- Keeps the outer bearing from leaving the hub of an idler wheel on a tracked robot.
- Datum: the hub's outer end face, on the wheel's axis. The bearing, 40 × 52 × 7 mm, ends flush with it.
- The hub's barrel is 63.95 mm across and has six M2.5 threads on a 57.5 mm circle, the first at 30°.
- The wheel, bored 64 mm, is slid over the barrel after this part is on.
- A standing cap, 43 mm across and 2 mm thick, clamps the bearing's inner ring in the same plane. This part turns round it.
- Side load: up to 245 N along the axis, at up to 210 rpm.
- Wet and gritty surroundings.
- 40 a year.

Three diameters bound this ring. It must overlap the bearing's 52 mm outer ring, stay clear of the 43 mm cap that stands still, and let the wheel pass over it. A bore of 49 mm covers 1.5 mm of the outer ring all round and leaves 3 mm to the cap. An outside of 63.6 mm is just under the barrel's, so the 64 mm wheel bore slides over.

It is flat, so I have it laser-cut from 2 mm 5052-H32 sheet, then tumbled and anodised. Six 2.9 mm holes match the hub's threads. The side load comes to 245 / 6 = 41 N a screw, acting close to the screws, so thin soft sheet is enough.

The model, in build123d:

```python
"""Retaining ring."""

from build123d import *

CLEARANCE = {2.5: 2.9, 3: 3.4, 4: 4.5, 6: 6.6}
RING_T = 2
RETAINING_RING = (49, 63.6)
RETAINING_RING_PCD = 57.5


def circle_of(pcd, count, start=0):
    return [Rot(0, 0, start + 360 * k / count) * Pos(pcd / 2, 0) for k in range(count)]


def drilled(places, d, depth=None):
    with Locations(*places):
        Hole(d / 2, depth)


def flat_ring(bore, d, t, holes=(), size=4):
    with BuildPart() as ring:
        with BuildSketch():
            Circle(d / 2)
            Circle(bore / 2, mode=Mode.SUBTRACT)
        extrude(amount=t)
        if holes:
            drilled(holes, CLEARANCE[size])
    return ring.part


RETAINING_RING_HOLES = circle_of(RETAINING_RING_PCD, 6, 30)

result = flat_ring(*RETAINING_RING, RING_T, RETAINING_RING_HOLES, 2.5)
```
